- Seals the joint between a suction spout and the plate under it, on a router's dust shoe.
- Datum: the spout's axis.
- The two flat faces stand 2 mm apart. That gap is set by magnets that meet in the middle of it.
- Spout flange: 66 mm outside, 46 mm bore. A 45.6 mm spigot passes through the bore.
- Magnets: four pairs, 6 mm across, 28 mm from the axis at 45°, 135°, 225° and 315°. Together they hold with 36 N, and they must still close fully.
- The spout is taken off by hand now and then. Wood dust and moving air.
- Needed: one a year.

The magnets have to touch, so the seal must give way to them easily. Soft polyurethane foam, 3 mm thick, is squeezed by a third in the 2 mm gap. Its area is about 1,640 mm². At roughly 4 kPa it pushes back with 7 N, which leaves 29 of the magnets' 36 N to hold the spout. A solid rubber ring of that thickness would keep them apart.

The ring matches the flange, 66 mm outside and 46 mm inside, so the spigot passes through it. Four 6.2 mm holes let the magnets through and leave 1.9 mm of foam on each side of them. They also keep the ring from turning.

A laser cuts it from sheet, holes first, while the sheet still holds the piece still. One gasket doesn't justify a punch.

The part in CadQuery (millimetres):

```python
"""Spout gasket."""

import cadquery as cq

MAGNET_SEAT = 6.2
SPOUT_BORE = 46
SPOUT_FLANGE = 66
SPOUT_MAGNETS = 56
GASKET_T = 3

result = (
    cq.Workplane("XY")
    .circle(SPOUT_FLANGE / 2)
    .circle(SPOUT_BORE / 2)
    .polarArray(SPOUT_MAGNETS / 2, 45, 360, 4)
    .circle(MAGNET_SEAT / 2)
    .extrude(GASKET_T)
)
```
